Between a robot arm's turning wrist hub and the bar that carries the hand sits a cap that also keeps water out of the bearings. Heights are from the hub's top, which is 62 mm in diameter, with four M4 threads evenly spaced on a 50 mm circle and, on the same circle, two holes for 4 mm dowels, opposite each other and midway between threads. A bearing washer, 28.5 mm in diameter, stands 3 mm above the hub. The bar's underside is at height 6; it has the same pattern of holes. Round the hub stands a fixed rim, 73 mm outside, that ends 1 mm below the hub's top and carries a lip seal against the hub, and the fixed cover outside that rim lies at height −4.5. The hand and its load tilt the joint with about 5 N m. Slurry and dilute cleaners splash it from all sides. We make 400 a year.

Water comes from above and from the sides, so the cap is a closed lid with a skirt. It is turned from 304 bar, which stands the splashing, and polished so that slurry rinses off.

The skirt has a 75 mm bore and hangs 4 mm below the hub's top. That leaves 1 mm round the fixed rim and 0.5 mm above the cover, a labyrinth that water must climb to get in. Outside it is 84 mm.

In the middle a 35 mm cavity, 4 mm deep, clears the bearing washer by 1 mm, under a 2 mm roof. An O-ring groove lies round the cavity, inside the screw circle, so water that creeps down a screw hole still can't reach the bearing.

Four screws pass through from the bar into the hub; the tilt adds only about 100 N to the worst of them. Two dowels are pressed into the cap and stand out on both sides, so one pair sets the heading of bar and hub alike.

The part in FreeCAD (millimetres):

```python
"""Wrist cap. z = 0 is the skirt's lower edge, 4 mm below the hub's top."""

import math
import FreeCAD as App
import Part
from FreeCAD import Vector

CLEARANCE = {2: 2.4, 2.5: 2.9, 3: 3.4, 4: 4.5, 5: 5.5, 6: 6.6}
PRESS = 0.025
CORD_GAP = 1.2
CORD_GROOVE = 2
WRIST_BEARING = (25, 37, 7)
WRIST_BEARING_Z = 620
WRIST_SPAN = 13
WRIST_PCD = 50
WRIST_HUB_H = WRIST_SPAN + WRIST_BEARING[2]
WRIST_LIP_D = 73
CAP_ROOF = 2
CAP_BORE = 35
CAP_RING_D = 40.5
CAP_D, CAP_Z, CAP_TOP = 84, 636, 646


def polar(radius, angle):
    return radius * math.cos(math.radians(angle)), radius * math.sin(math.radians(angle))


def bolt_circle(pcd, count, start=0):
    return [polar(pcd / 2, start + k * 360 / count) for k in range(count)]


WRIST_HOLES = bolt_circle(WRIST_PCD, 4, 45)
WRIST_DOWELS = bolt_circle(WRIST_PCD, 2)


def disc(d, z0, z1, at=(0, 0)):
    return Part.makeCylinder(d / 2, z1 - z0, Vector(at[0], at[1], z0))


def across(width, middle=0):
    return middle - width / 2, middle + width / 2


top, ledge, skirt = CAP_TOP - CAP_Z, WRIST_BEARING_Z + WRIST_HUB_H - CAP_Z, WRIST_LIP_D + 2
inner, outer = across(2 * CORD_GROOVE, CAP_RING_D)

cap = disc(CAP_D, 0, top)
cap = cap.makeChamfer(1, [e for e in cap.Edges if e.BoundBox.ZMin > top - 0.1])
cap = cap.cut(disc(skirt, 0, ledge))
cap = cap.cut(disc(CAP_BORE, 0, top - CAP_ROOF))

# O-ring groove
groove = disc(outer, ledge, ledge + CORD_GAP).cut(disc(inner, ledge, ledge + CORD_GAP))
cap = cap.cut(groove)

for at in WRIST_HOLES:
    cap = cap.cut(disc(CLEARANCE[4], 0, top, at))
for at in WRIST_DOWELS:
    cap = cap.cut(disc(4 - PRESS, 0, top, at))

result = cap
Part.show(result)
```
